We need the open box that holds the six cells of a 12 V sealed lead-acid battery, 500,000 a year. Heights are from the face on which the plates stand.

- Cells: two rows of three, at 30.5 mm pitch across and 49 mm along.
- Plate group, one per cell: 13.9 mm of plates and 18.6 mm of free glass mat across the cell. The mats must be squeezed by 15 to 30% everywhere from 2 to 76 mm up. The plates are 44.5 mm long.
- Cover: never opened again. Its skirt is 62.6 x 148.6 mm inside and starts at 78 mm. Every wall ends at 85.5 mm, in its grooves.
- Lead links cross the partitions through arches 2 mm wide at the top.
- Bay: 151 x 65 mm, with up to 3.5 mm below the plates' face.

Gas and mats press on the walls with 64 kPa. Sulphuric acid wets the inside. The plastic must meet UL94 V-0, and the mould has no side slides.

Acid, V-0 and the volume point to injection-moulded ABS V-0, drawn straight off six cores.

The draft decides the cell. At 0.5° a side, a cell 29.5 x 48 mm at the rim narrows to 28.0 x 46.5 mm at the floor, and the mats are squeezed by 17% at the top and 24% at the foot. At 1° the foot would reach 32%, over the limit. The partitions are 1 mm at the rim, which passes under the arches, and grow to 2.5 mm at the floor.

Outer walls are 2.5 mm. A panel 48 mm wide under 64 kPa sees about 0.49 x 0.064 x 48² / 2.5² = 12 MPa, which ABS carries. The floor is 2 mm.

Above a shoulder the outer wall steps in to a tongue of 62.1 x 148.1 mm. That leaves 0.25 mm a side for glue inside the skirt. The sprue's stub sits in a dimple 0.5 mm deep under the floor, so the box stands flat.

CAD program (FreeCAD, mm):

```python
"""Container. z = 0 is its underside, 2 mm below the face on which the plates stand."""

import math

import FreeCAD as App
import Part
from FreeCAD import Vector

LENGTH = 151
WIDTH = 65
SEAM_Z, SEAM_GAP = 80, 0.4
CASE_R, EDGE_R, BREAK = 2.5, 0.8, 0.4
CASE_DRAFT = 0.5
WALL, FLOOR, PARTITION, RIM_Z = 2.5, 2, 1, 87.5  # the partitions thicken to 2.5 at the floor
SPRUE_D, SPRUE_TAPER, DIMPLE_D, DIMPLE_DEPTH = 4.5, 2, 12, 0.5
SKIRT = 1.2
GLUE = 0.25
PITCH_X = (WIDTH - 2 * WALL + PARTITION) / 2
PITCH_Y = (LENGTH - 2 * WALL + PARTITION) / 3
CELL_W, CELL_L = PITCH_X - PARTITION, PITCH_Y - PARTITION


def rect(width, length, z):
    x, y = width / 2, length / 2
    return Part.makePolygon(
        [Vector(x, y, z), Vector(-x, y, z), Vector(-x, -y, z), Vector(x, -y, z), Vector(x, y, z)]
    )


def rounded_rect(width, length, radius, z):
    x, y = width / 2 - radius, length / 2 - radius
    centres = [Vector(x, y, z), Vector(-x, y, z), Vector(-x, -y, z), Vector(x, -y, z)]
    arcs = [
        Part.makeCircle(radius, centre, Vector(0, 0, 1), 90 * i, 90 * (i + 1))
        for i, centre in enumerate(centres)
    ]
    edges = []
    for i, arc in enumerate(arcs):
        previous = arcs[i - 1]
        start = previous.valueAt(previous.LastParameter)
        edges += [Part.makeLine(start, arc.valueAt(arc.FirstParameter)), arc]
    return Part.Wire(edges)


def inset(height):
    return height * math.tan(math.radians(CASE_DRAFT))


def rounded_block(width, length, radius, z, end_z):
    """Block that narrows by the draft from z to end_z."""
    d = inset(abs(end_z - z))
    start = rounded_rect(width, length, radius, z)
    end = rounded_rect(width - 2 * d, length - 2 * d, radius - d, end_z)
    return Part.makeLoft([start, end], True, True)


def height_of(face):
    return face.CenterOfMass.z


shoulder = SEAM_Z - SEAM_GAP
d = inset(RIM_Z - FLOOR)
cell = Part.makeLoft(
    [rect(CELL_W, CELL_L, RIM_Z), rect(CELL_W - 2 * d, CELL_L - 2 * d, FLOOR)], True, True
)
cell = cell.makeFillet(EDGE_R, [e for e in cell.Edges if e.CenterOfMass.z < RIM_Z - 1])
cells = Part.makeCompound(
    [
        cell.translated(Vector(i * PITCH_X, j * PITCH_Y, 0))
        for i in (-0.5, 0.5)
        for j in (-1, 0, 1)
    ]
)

box = rounded_block(WIDTH, LENGTH, CASE_R, shoulder, 0)
box = box.makeFillet(EDGE_R, min(box.Faces, key=height_of).Edges)
box = box.makeChamfer(BREAK, max(box.Faces, key=height_of).Edges)
tongue = rounded_block(
    WIDTH - 2 * (SKIRT + GLUE), LENGTH - 2 * (SKIRT + GLUE), CASE_R - SKIRT, shoulder, RIM_Z
)
# a dimple, in which the sprue is clipped
dimple = Part.makeCone(DIMPLE_D / 2, DIMPLE_D / 2 - DIMPLE_DEPTH, DIMPLE_DEPTH)
# its stub at the longest
stub = Part.makeCone(
    SPRUE_D / 2 - DIMPLE_DEPTH * math.tan(math.radians(SPRUE_TAPER)), SPRUE_D / 2, DIMPLE_DEPTH
)

result = box.fuse(tongue).cut(cells).cut(dimple).fuse(stub).removeSplitter()
Part.show(result)
```
